- Links a pipette's thumb button to its piston, and turns the setting screw when the button is turned.
- Datum: a downward-facing shoulder inside the screw. This piece must come to rest against it from below, each time at the same height.
- Screw: above the shoulder a hexagonal bore, 4.1 mm across flats and 14 mm long; below it a round bore of 6.5 mm, 9 mm deep. The piece goes in from above or below and slides up to 19.6 mm.
- Button: a hexagonal socket whose roof is 50.7 mm above the datum; a 1.5 mm cross pin at 48.9 mm.
- Piston: a 2 mm push rod presses up from below with 4.3 to 6.6 N; its end lies 1.8 mm below the datum at rest.
- Thumb load: 50 N down.
- Greased, steamed at 121 °C. 50,000 a year.

Hexagon bar of 4 mm across flats slides in the 4.1 mm bore and turns the screw, so nothing has to be milled along its length. Stainless 303 cuts freely and stands steam.

The end that rests under the shoulder must be wider than the hexagonal bore, yet the rod has to pass through that bore. A bought 2.3 mm retaining clip, 6 mm across, does this. Its groove is 2.3 mm in diameter and 0.65 mm wide, 1.15 mm from the lower end, which puts the end about 1.8 mm below the shoulder. The thumb's load crosses the groove on its way to the push rod: 50 / 4.15 mm² = 12 MPa.

The rod is 52.5 mm long and bears on the button's roof. A 1.6 mm hole goes across it, 50.7 mm from the lower end, loose on the pin so that the roof takes the push. Both ends are chamfered to lead into bore and socket.

The model, in CadQuery:

```python
"""Rod, upright, with its lower end at z = 0; the datum, the screw's shoulder, is at z = 1.8.

SCREW_Z, ROD_END and HEAD_Z are heights above the foot of the pipette's handle.
"""

import math

import cadquery as cq

LEAD = 0.75
TURNS = 18
OVERRUN = 0.6  # the screw's travel past its settings of 10 and 100 microlitres, for the scatter of its stops
ROD_AF = 4
SCREW_DEEP = 9
ROD_END_D = 3.8
ROD_CHAMFER = 0.5
CLIP_GROOVE = 2.3
CLIP_W = 0.65
CLIP_Z = 1.15
SHELF = 26
PLATE_T = 1.5
RING_PITCH = 6
DRUM_L = 9.8
END_FLOAT = 0.3
LAY_PIN_L = 8
COUNTER_Z = SHELF + PLATE_T
DRUM_Z = COUNTER_Z + 3 * RING_PITCH
GEAR_Z = DRUM_Z + DRUM_L + END_FLOAT
CUP_Z = GEAR_Z + LAY_PIN_L + END_FLOAT
LOW_STOP = CUP_Z + 1.1
SCREW_Z = LOW_STOP + TURNS * LEAD + OVERRUN
ROD_END = SCREW_Z + SCREW_DEEP - CLIP_W - CLIP_Z
HEAD_Z = 134
CAP_D = 18
HEAD_H = 2
BOSS_H = 3.8
ROOF_T = 1
CROSS_Z = HEAD_H + 1
CROSS_HOLE = 1.6
ROD_L, ROD_CROSS = HEAD_Z + HEAD_H + BOSS_H - ROOF_T - ROD_END, HEAD_Z + CROSS_Z - ROD_END


def turned(*points):
    """Revolves (radius, height) points into a piece."""
    return cq.Workplane("XZ").polyline(points).close().revolve(360, (0, 0, 0), (0, 1, 0))


def hexagon(across_flats):
    return cq.Workplane("XY").polygon(6, across_flats / math.cos(math.pi / 6))


def cross_hole(diameter, z, x=0):
    return cq.Workplane("XZ").center(x, z).circle(diameter / 2).extrude(CAP_D, both=True)


end, full = ROD_END_D / 2, ROD_END_D / 2 + ROD_CHAMFER
rod = (
    hexagon(ROD_AF)
    .extrude(ROD_L)
    .intersect(
        turned((0, 0), (end, 0), (full, ROD_CHAMFER), (full, CLIP_Z), (CLIP_GROOVE / 2, CLIP_Z), (CLIP_GROOVE / 2, CLIP_Z + CLIP_W), (full, CLIP_Z + CLIP_W),
               (full, ROD_L - ROD_CHAMFER), (end, ROD_L), (0, ROD_L))
    )
    .cut(cross_hole(CROSS_HOLE, ROD_CROSS))
)

result = rod
```
